Close the battery bay of a toy from below. Datum: bay centre on the deck's upper face, z up, mm. The deck is 1.6 thick; a lure passes 3.9 beneath it. The opening runs from x −32.25 to 35.25 and is 50.5 wide, with a lobe of radius 5.75 round (−38, 0). Above the deck the bay is only 54 long and 46.8 wide, and its rim stops the part at z 0. At the +x edge two pockets cut through the rim, 8.6 wide, at y ±11, from x 30 to 39, with floors at z −0.2 behind the edge. Over (−38, 0) there is room 9.6 across up to z 2.6, then an M2.5 nut from z 4.5 to 6.5. The screw is M2.5 × 8, with a head 5 across and 2.1 high, and must not stand out below. Three cells of 23 g, up to 14.5 in diameter, lie along x at y 0 and ±16, axes at z 8.5. Only this part holds them up, also when the toy falls 750 mm onto its feet: 0.5 J. 60,000 a year.

The hard case is the fall: 69 g of cells land on a thin plate held only at its ends. Since the lure passes close beneath, the stiffness goes inside.

The door is moulded in ABS, 1.6 mm thick and flush with the deck, with 0.25 mm of gap all round. Two ribs, 52 mm long, 1 mm thick and 5 mm high, stand in the spaces between the cells. They raise the plate's second moment from 17 to about 135 mm⁴, so it bows far less and its tabs should stay hooked. That is still to be tested. Two low cross ribs hold the cells up, 0.15 mm below the largest.

Two tabs, 8 mm wide, reach 2.5 mm past the edge into the pockets, so the door hooks in and swings shut. At the other end a boss with a 5.6 mm counterbore sinks the screw's head just inside the outer face and leaves 2 mm under it.

The part in build123d (millimetres):

```python
"""Battery door. x and y are as in the brief; the deck's upper face, the brief's z 0, lies at z 22 here."""

import math
from build123d import *

def tan(angle):
    return math.tan(math.radians(angle))


CHASSIS_WALL = 1.6
RIB = 1.2
DRAFT, RIB_DRAFT = 1, 0.5
SCREW_CLEAR_D = 2.9
DECK_TOP = 22
DECK_Z = DECK_TOP - CHASSIS_WALL
CELL_D = 14.3
CELL_LENGTH = 50.3
CELL_PITCH = 16
CELL_Z = 30.5
BAY_WIDTH = 3 * CELL_PITCH - RIB
DOOR_X = (-32, 35)
DOOR_WIDTH = 50
DOOR_EAR = 11
DOOR_TAB_Y = 11
DOOR_TAB_WIDTH = 8
DOOR_TAB_REACH = 2.5
DOOR_RIB = (52, 1, 5)  # length, thickness and height of the two between the cells
DOOR_SCREW_X = -38
DOOR_BOSS_D = 8.8
DOOR_HEAD_Z = 22.6
DOOR_BOSS_Z = 24.6
ON_BASE = (Align.CENTER, Align.CENTER, Align.MIN)


def post(d, root, tip, draft=RIB_DRAFT, mode=Mode.ADD):
    """A round post, or the room of a core pin: d across at its tip, and wider toward its root."""
    radii = (d / 2 + abs(tip - root) * tan(draft), d / 2)
    with Locations((0, 0, min(root, tip))):
        Cone(*(radii if tip > root else radii[::-1]), abs(tip - root), align=ON_BASE, mode=mode)


def block(length, width, root, tip, draft=RIB_DRAFT, corner=0, mode=Mode.ADD):
    """A rib or pocket: length by width at its tip, and larger toward its root."""
    grow = abs(tip - root) * tan(draft)
    with BuildPart() as drafted:
        for z, more in ((root, grow), (tip, 0)):
            with BuildSketch(Plane.XY.offset(z)):
                if corner:
                    RectangleRounded(length + 2 * more, width + 2 * more, corner + more)
                else:
                    Rectangle(length + 2 * more, width + 2 * more)
        loft(ruled=True)
    add(drafted.part, mode=mode)


def drawn(outline, root, tip, draft=DRAFT):
    """An outline drawn from its root to its tip with draft; outline(grow) gives its sketch."""
    with BuildPart() as solid:
        for z, grow in ((root, abs(tip - root) * tan(draft)), (tip, 0)):
            with BuildSketch(Plane.XY.offset(z)):
                add(outline(grow))
        loft(ruled=True)
    return solid.part


def door_outline(grow):
    with BuildSketch() as outline:
        with Locations((sum(DOOR_X) / 2, 0)):
            RectangleRounded(DOOR_X[1] - DOOR_X[0] + 2 * grow, DOOR_WIDTH + 2 * grow, 2 + grow)
        with Locations((DOOR_SCREW_X + DOOR_EAR / 2, 0)):
            SlotCenterToCenter(DOOR_EAR, DOOR_EAR + 2 * grow)
    return outline.sketch


with BuildPart() as door:
    add(drawn(lambda grow: door_outline(grow - CHASSIS_WALL * tan(DRAFT)), DECK_TOP, DECK_Z))
    with Locations((DOOR_SCREW_X, 0)):
        post(DOOR_BOSS_D, DECK_TOP, DOOR_BOSS_Z)
        post(5.6, DECK_Z, DOOR_HEAD_Z, mode=Mode.SUBTRACT)
        Cylinder(SCREW_CLEAR_D / 2, DOOR_BOSS_Z, align=ON_BASE, mode=Mode.SUBTRACT)
    with Locations(*[(DOOR_X[1] + DOOR_TAB_REACH / 2 - 0.8, side * DOOR_TAB_Y) for side in (-1, 1)]):
        block(DOOR_TAB_REACH + 1.6, DOOR_TAB_WIDTH, DECK_TOP, DECK_TOP + 1.4, DRAFT, corner=0.6)
    with Locations((-CELL_LENGTH / 4, 0), (CELL_LENGTH / 4, 0)):  # ribs that hold the cells up
        block(RIB, BAY_WIDTH - 3, DECK_TOP, CELL_Z - CELL_D / 2 - 0.25, DRAFT)
    with GridLocations(0, CELL_PITCH, 1, 2):  # ribs that keep the door from bowing off its tabs when the toy is dropped
        block(*DOOR_RIB[:2], DECK_TOP, DECK_TOP + DOOR_RIB[2], DRAFT)

result = door.part
```
